This throw-away tip does the cutting in a lathe holder for steel. Datums are the hole's axis and the flat shim below.

- Outline: three 80° noses, 120° apart, radius 0.8 mm, centred 8.63 mm from the axis.
- Flanks: square to the shim, 6.35 mm from the axis, their normals 50° either side of each nose. They locate against the pocket walls.
- Working corner: 4.76 ±0.13 mm above the shim.
- Holder pin: needs a 5.16 mm hole, straight for 3.5 mm or more.
- The holder tilts the tip 6° both ways for clearance.
- Cuts: 0.5 to 2 mm deep, 0.1 to 0.35 mm a turn, 200 to 400 m/min, dry or flooded. Chips must break short.
- Load: 1,500 N down on one nose, with the rake near 1,000 °C.
- At least four usable corners; idle ones must not touch the shim.
- 500,000 a year.

Four corners from three noses means cutting on both faces, so the chipbreaker is mirrored. Idle edges then face the shim. Raised plateaus and pads carry the insert, with the nose edges 0.1 mm below them: 4.86 mm over the seats gives 4.76 mm to the corner.

Tungsten carbide softens a good deal at the rake's heat, but stays hard enough to cut steel. Bare, it would soon crater as it dissolves into the hot chip; a titanium nitride coat slows that. Pressing and sintering forms the relief, flanks and hole in one stroke, so flanks and bore run straight and the relief stays shallow. The seats stand highest, ready for grinding.

A ridge reaches to 1.38 mm behind each nose's tip, which leaves the nose's centre only 0.58 mm beyond support. The 15° rake becomes 9° after the holder's tilt. Bumps near the nose curl thin chips; deeper cuts cross a groove 0.43 mm below the seats to a wavy wall.

The recess and chamfers take 0.35 mm from each end of the bore, leaving 4.16 mm straight for the pin.

The model, in FreeCAD:

```python
"""Insert. The origin is the middle of the hole, at half thickness, with one nose on +Y; the shim is at Z = -2.43."""

from math import copysign, cos, radians, sin, sqrt, tan
import FreeCAD as App
import Part
from FreeCAD import Vector

INSCRIBED_D = 12.7
THICKNESS = 4.76  # from a cutting corner to the opposite seat
HOLE_D = 5.16
NOSES = 3
NOSE_ANGLE = 80
NOSE_R = 0.8
NOSE_DEPTH, GROOVE_DEPTH = 0.1, 0.43
NOSE_LEVEL, RAMP_LENGTH = 0.3, 2.35
RIM_WIDTH, CHAMFER_ANGLE = 1.2, 15
SHELF_R, SHELF_DEPTH = 0.4, 0.21
NOSE_EDGE = (NOSE_DEPTH, 15, -0.35, 0.1)  # drawn sharp; all edges are honed to about R0.04
RAMP_EDGE = (NOSE_DEPTH, 20, -0.35, 0.1)
LOW_EDGE = (0.34, 12, 0.1, 0.2)
WALL_TOP = ((8.05, 0.2, 10, 1.85), [(0.75, 62), (1.35, -61), (1.0, 91), (0.4, -94)], 4.65)
WALL_FOOT = ((9.2, 0.3, 18, 3.0), [(0.1, 50), (2.1, -58), (0.35, 94), (1.0, -99)], 5.27)
CREST_R = 0.25
BUMP_TOP, BUMP_DEPTH, BUMP_SPLAY = (0.12, 8.37), 0.1, 35
BUMP_ARCH_R, BUMP_ARC = 2.4, 40
BUMP_FRONT, BUMP_BACK, BUMP_R = 45, 19, 0.1
RECESS_D, RECESS_DEPTH, RECESS_DRAFT, RECESS_FILLET = 6.9, 0.25, 50, 0.3
LOBE_WIDTH, LOBE_REACH, LOBE_R, LOBE_BLEND = 3.0, 5.05, 1.0, 0.9
LIP_D, LIP_CHAMFER = 5.7, 0.1
NOTCH_PLATEAU = ((1.4, 3.0), (1.95, 4.6), -1.4)
NOTCH_PAD = ((1.75, 2.7), (3.4, 3.9), -3.5)
NOTCH_DEPTH, NOTCH_FILLET = 0.1, 0.2
PITCH = 360 / NOSES
SEAT_Z = (THICKNESS + NOSE_DEPTH) / 2
GROOVE_Z = SEAT_Z - GROOVE_DEPTH
NOSE_Y = (INSCRIBED_D / 2 - NOSE_R) / sin(radians(NOSE_ANGLE / 2))
FLANK_LENGTH = NOSE_Y * cos(radians(NOSE_ANGLE / 2))
NOSE_ARC = 180 - NOSE_ANGLE
BLUNT_ARC = PITCH - NOSE_ARC
ORIGIN, UP = Vector(0, 0, 0), Vector(0, 0, 1)


def below_seat(depth):
    return SEAT_Z - depth


def turned(vector, angle):
    """The vector, turned about Z."""
    return App.Rotation(UP, angle).multVec(vector)


def line(start, end):
    return Part.LineSegment(start, end).toShape()


def arc(centre, start, end):
    """The shorter arc from start to end."""
    middle = ((start + end) * 0.5 - centre).normalize()
    return Part.Arc(start, centre + middle * (start - centre).Length, end).toShape()


def closed(edges):
    return Part.Wire(Part.sortEdges(edges)[0])


def each_nose(shapes):
    """Copies for every nose."""
    return [shape.rotated(ORIGIN, UP, k * PITCH) for k in range(NOSES) for shape in shapes]


def all_round(shapes):
    """Copies for both sides of every nose."""
    return each_nose([*shapes, *(shape.mirror(ORIGIN, Vector(1, 0, 0)) for shape in shapes)])


def trigon():
    """Six flanks, tangent to the noses and to the inscribed circle, which rounds the blunt corners."""
    outward = turned(Vector(0, 1, 0), -NOSE_ARC / 2)
    nose = Vector(0, NOSE_Y, 0)
    blunt_end = outward * (INSCRIBED_D / 2)
    nose_end = nose + outward * NOSE_R
    flank = line(blunt_end, nose_end)
    tip = arc(nose, nose_end, Vector(-nose_end.x, nose_end.y, 0))
    blunt = arc(ORIGIN, blunt_end, turned(blunt_end, -BLUNT_ARC))
    return Part.Face(closed(all_round([flank]) + each_nose([tip, blunt])))


def edge_section(along, depth, rake, chamfer_end, land_end, width=RIM_WIDTH):
    """Chamfer, land and rake across a flank, so far along it from the blunt corner; it overhangs until trimmed."""
    outward = turned(Vector(0, 1, 0), -NOSE_ARC / 2)
    origin = outward * (INSCRIBED_D / 2) + turned(outward, 90) * along
    top = below_seat(depth)
    outer = top - (RIM_WIDTH + chamfer_end) * tan(radians(CHAMFER_ANGLE))
    inner = top - (width - land_end) * tan(radians(rake))
    points = [(-RIM_WIDTH, outer), (-RIM_WIDTH, SEAT_Z / 2), (width, SEAT_Z / 2), (width, inner),
              (land_end, top), (chamfer_end, top)]
    corners = [origin - outward * x + UP * z for x, z in points]
    return Part.makePolygon(corners + corners[:1])


def rim():
    """The cutting edge of one face: sides, noses and blunt corners."""
    ramp_top = FLANK_LENGTH - NOSE_LEVEL
    sections = [edge_section(0, *LOW_EDGE),
                edge_section(ramp_top - RAMP_LENGTH, *LOW_EDGE),
                edge_section(ramp_top, *RAMP_EDGE),
                edge_section(FLANK_LENGTH, *NOSE_EDGE)]
    side = Part.makeLoft(sections, True, True)
    blunt = Part.Face(sections[0]).revolve(ORIGIN, -UP, BLUNT_ARC)
    nose_section = Part.Face(edge_section(FLANK_LENGTH, *NOSE_EDGE, width=NOSE_R))
    nose = nose_section.revolve(Vector(0, NOSE_Y, 0), UP, NOSE_ARC)
    first, *others = all_round([side]) + each_nose([blunt, nose])
    return first.multiFuse(others).removeSplitter()


def wall_outline(depth, ridge, waves, pad_reach):
    """The wavy back wall at one depth: from the round tip of each ridge, tangent arcs run to the crest of a pad."""
    reach, tip_r, flare, length = ridge
    level = UP * below_seat(depth)
    tip_centre = Vector(0, reach - tip_r, 0) + level
    start = tip_centre + turned(Vector(tip_r, 0, 0), flare)
    tip = arc(tip_centre, Vector(-start.x, start.y, start.z), start)

    angle = flare - 90
    end = start + turned(Vector(length, 0, 0), angle)
    side = [line(start, end)]
    for radius, turn in waves:
        to_centre = turned(Vector(radius, 0, 0), angle + copysign(90, turn))
        start, centre = end, end + to_centre
        end = centre - turned(to_centre, turn)
        side.append(arc(centre, start, end))
        angle += turn

    # the last arc is aimed at the crest, which is then rounded
    ray = turned(Vector(0, 1, 0), -PITCH / 2)
    across = turned(ray, 90)
    chord = ray * pad_reach + level - end
    normal = turned(Vector(1, 0, 0), angle + 90)
    radius = chord.dot(chord) / (2 * chord.dot(normal))
    centre = end + normal * radius
    crest_reach = centre.dot(ray) - sqrt((radius + CREST_R) ** 2 - centre.dot(across) ** 2)
    crest_centre = ray * crest_reach + level
    touch = centre + (crest_centre - centre) * (radius / (radius + CREST_R))
    side.append(arc(centre, end, touch))
    crest = arc(crest_centre, touch, touch - across * (2 * touch.dot(across)))
    return closed(all_round(side) + each_nose([tip, crest]))


def island():
    """The raised seat inside the chip groove; each ridge ends in a cone that slopes down into its nose."""
    return Part.makeLoft([wall_outline(GROOVE_DEPTH, *WALL_FOOT), wall_outline(0, *WALL_TOP)], True, True)


def bump():
    """A round crest, steep toward the nose and gentle behind, that arches out of the ridge and down into the rake."""
    across = turned(Vector(1, 0, 0), -BUMP_SPLAY)
    top = Vector(*BUMP_TOP, below_seat(BUMP_DEPTH))
    arch = top - UP * BUMP_ARCH_R
    front_slope, back_slope = radians(BUMP_FRONT), radians(BUMP_BACK)
    front = across * -cos(front_slope) - UP * sin(front_slope)
    back = across * cos(back_slope) - UP * sin(back_slope)
    half_turn = (front_slope + back_slope) / 2
    start = top + front * (BUMP_R * tan(half_turn))
    end = top + back * (BUMP_R * tan(half_turn))
    centre = top + (front + back).normalize() * (BUMP_R / cos(half_turn))
    sides = Part.makePolygon([end,
                              top + back * (GROOVE_DEPTH / sin(back_slope)),
                              top + front * (GROOVE_DEPTH / sin(front_slope)),
                              start])
    section = Part.Face(closed(sides.Edges + [arc(centre, start, end)]))
    return section.rotated(arch, across, -BUMP_ARC / 2).revolve(arch, across, BUMP_ARC)


def recess_outline(depth):
    """A circle with a lobe toward every nose, drawn in by the draft at this depth."""
    inset = depth * tan(radians(RECESS_DRAFT))
    z = below_seat(depth)
    x, y = LOBE_WIDTH / 2 - inset, LOBE_REACH - inset
    room_r, lobe_r, blend_r = RECESS_D / 2 - inset, LOBE_R - inset, LOBE_BLEND + inset
    blend_x = x + blend_r
    blend_y = sqrt((room_r + blend_r) ** 2 - blend_x ** 2)
    scale = room_r / (room_r + blend_r)
    lobe_end = Vector(x - lobe_r, y, z)
    lobe_side = Vector(x, y - lobe_r, z)
    blend_start = Vector(x, blend_y, z)
    blend_end = Vector(blend_x * scale, blend_y * scale, z)
    side = [arc(Vector(x - lobe_r, y - lobe_r, z), lobe_end, lobe_side),
            line(lobe_side, blend_start),
            arc(Vector(blend_x, blend_y, z), blend_start, blend_end)]
    end = line(Vector(-lobe_end.x, y, z), lobe_end)
    next_blend = turned(Vector(-blend_end.x, blend_end.y, z), -PITCH)
    room = arc(Vector(0, 0, z), blend_end, next_blend)
    return closed(all_round(side) + each_nose([end, room]))


def recess():
    """Sinks the middle, so that the insert bears on its plateaus and pads only."""
    room = Part.makeLoft([recess_outline(RECESS_DEPTH), recess_outline(0)], True, True)
    floor_edges = [e for e in room.Edges if e.CenterOfMass.z < below_seat(0.75 * RECESS_DEPTH)]
    return room.makeFillet(RECESS_FILLET, floor_edges)


def notch():
    """The curved valley between a corner plateau and a middle pad."""
    z = below_seat(NOTCH_DEPTH)
    arcs, ends = [], []
    for start, end, radius in (NOTCH_PLATEAU, NOTCH_PAD):
        start, end = Vector(*start, z), Vector(*end, z)
        half = (end - start) * 0.5
        rise = copysign(abs(radius) - sqrt(radius ** 2 - half.Length ** 2), radius)
        middle = start + half + turned(half, 90).normalize() * rise
        arcs.append(Part.Arc(start, middle, end).toShape())
        ends.append((start, end))
    plateau, pad = ends
    outline = closed([*arcs, line(plateau[0], pad[0]), line(plateau[1], pad[1])])
    room = Part.Face(outline).extrude(UP * GROOVE_DEPTH)
    floor_arcs = [e for e in room.Edges
                  if isinstance(e.Curve, Part.Circle) and e.CenterOfMass.z < SEAT_Z]
    return room.makeFillet(NOTCH_FILLET, floor_arcs)


outline = trigon()
body = outline.extrude(UP * GROOVE_Z)
body = body.fuse(rim())
body = body.multiFuse(all_round([bump()]))
body = body.common(outline.extrude(UP * THICKNESS)).removeSplitter()
body = body.fuse(island())
shelf = Part.makeCylinder(SHELF_R, GROOVE_DEPTH, Vector(0, NOSE_Y, below_seat(SHELF_DEPTH + GROOVE_DEPTH)))
body = body.multiFuse(each_nose([shelf])).removeSplitter()
body = body.cut(recess())
for valley in all_round([notch()]):
    body = body.cut(valley)
body = body.cut(Part.makeCone(LIP_D / 2 - LIP_CHAMFER, LIP_D / 2, LIP_CHAMFER,
                              Vector(0, 0, below_seat(RECESS_DEPTH + LIP_CHAMFER))))
body = body.fuse(body.mirror(ORIGIN, UP))  # the underside has the same chipbreaker
body = body.cut(Part.makeCylinder(HOLE_D / 2, 2 * SEAT_Z, Vector(0, 0, -SEAT_Z)))

result = body.removeSplitter()
Part.show(result)
```
